The hob head of a gear hobbing machine swivels on the face of its slide. The setter needs a scale to read the angle by eye; a finer dial elsewhere gives the minutes.
- Range: 45 degrees each way from upright, readable to 1 degree.
- Datum: the slide's flat iron face and the swivel axis. The face ends in a straight edge 215 mm below the axis.
- The head's round flange, 404 mm in diameter, turns on that face.
- Outside it, arms of the head sweep over the face with 10 mm of clearance, and lugs come down to the face beyond a radius of 267 mm.
- Pointer: a 3 mm pin on the head, pointing outward at the top. It lies 9 mm above the face and ends at a radius of 221 mm.
- The slide may be drilled and tapped between flange and lugs.
- Chips, cutting oil and wiping with rags.
- 60 a year.

The scale has to lie in the narrow space between flange and lugs, so it is a flat ring around the flange. Its bore is 405 mm, 0.5 mm clear all round. At 8 mm thick it passes 1 mm under the pointer and 2 mm under the arms.

The pointer ends at 221 mm, so I make the ring 440 mm across and put the lines on its rim, right at the pin's tip. One degree is 3.8 mm there, which is enough to tell the lines apart. There are 91 lines over the upper quarter, cut up to the front edge. If they were all alike and had no figures, the setter would have to count up to 45 lines to read an angle. So every fifth line is 6.5 mm long and the rest 4.5 mm, and every tenth is numbered from 0 at the top to 40 each way. No angle is then more than two lines from a long one.

The figures are 4 mm high and stand on the front face, 0.5 mm clear of the counterbores and of the rim's chamfer. They are made of straight strokes, 0.5 mm wide and 0.3 mm deep. At a full ten the pointer covers most of the figure, but the next one, 38 mm along, still shows.

C45 turned from a slice of thick tube wastes far less than a disc would. The lines and figures are engraved on a mill. Chrome plating keeps them legible under oil and rubbing.

Ten M4 screws hold the ring flat. Their heads are sunk 5 mm, so the head's arms and the pointer pass over them. At the bottom the ring juts 5 mm past the edge of the slide's face; the two lowest screws sit 15 mm inside that edge.

The part in CadQuery (millimetres):

```python
"""Degree ring. z = 0 on the slide's face, on the swivel axis; x points up, to the line for 0 degrees."""

import cadquery as cq

SWIVEL = 45
LEAD_IN = 0.5
HEAD_R = 202
CLEARANCE = {4: 4.5}
CAP_HEAD = {4: 7}
ENGRAVED = 0.3

# Outlines of the figures as (across, up): 2.2 wide, 4 high, in strokes of 0.5
FIGURES = {
    "0": [[(0, 0), (2.2, 0), (2.2, 4), (0, 4)],
          [(0.5, 0.5), (1.7, 0.5), (1.7, 3.5), (0.5, 3.5)]],
    "1": [[(0.85, 0), (1.35, 0), (1.35, 4), (0.85, 4)]],
    "2": [[(0, 0), (2.2, 0), (2.2, 0.5), (0.5, 0.5), (0.5, 1.75), (2.2, 1.75),
           (2.2, 4), (0, 4), (0, 3.5), (1.7, 3.5), (1.7, 2.25), (0, 2.25)]],
    "3": [[(0, 0), (2.2, 0), (2.2, 4), (0, 4), (0, 3.5), (1.7, 3.5),
           (1.7, 2.25), (0.4, 2.25), (0.4, 1.75), (1.7, 1.75), (1.7, 0.5), (0, 0.5)]],
    "4": [[(1.7, 0), (2.2, 0), (2.2, 4), (1.7, 4), (1.7, 2.25),
           (0.5, 2.25), (0.5, 4), (0, 4), (0, 1.75), (1.7, 1.75)]],
}


def counterbore(d):
    return CAP_HEAD[d] + 1


def make_degree_ring():
    scale_ring = (
        cq.Workplane("XY")
        .circle(440 / 2)
        .circle(HEAD_R + 0.5)
        .extrude(8)
        .faces("|Z")
        .edges()
        .chamfer(LEAD_IN)
    )

    # Engraved lines, in five sets 5 degrees apart; those of the first set are longer
    for first in range(5):
        start = 3.5 if first else 1.5
        ticks = (
            cq.Workplane("XY", origin=(0, 0, start))
            .polarArray(220 + 0.25, first - SWIVEL, 5, (2 * SWIVEL - first) // 5 + 1, fill=False)
            .circle(0.5)
            .extrude(8 - start)
        )
        scale_ring = scale_ring.cut(ticks)

    # Clearance holes and counterbores
    scale_ring = (
        scale_ring.faces(">Z")
        .workplane(origin=(0, 0, 0))
        .polarArray(421 / 2, 90, 360, 10)
        .cboreHole(CLEARANCE[4], counterbore(4), 5)
    )

    # Figures at every tenth line, between the counterbores and the rim
    for angle in range(-40, 41, 10):
        figure = str(abs(angle))
        for k, digit in enumerate(figure):
            left = 2.9 * k - (2.9 * len(figure) - 0.7) / 2
            strokes = cq.Workplane("XY", origin=(0, 0, 8 - ENGRAVED)).transformed(rotate=(0, 0, angle))
            for corners in FIGURES[digit]:
                strokes = strokes.polyline([(215 + up, -left - across) for across, up in corners]).close()
            scale_ring = scale_ring.cut(strokes.extrude(1))

    return scale_ring


result = make_degree_ring()
```
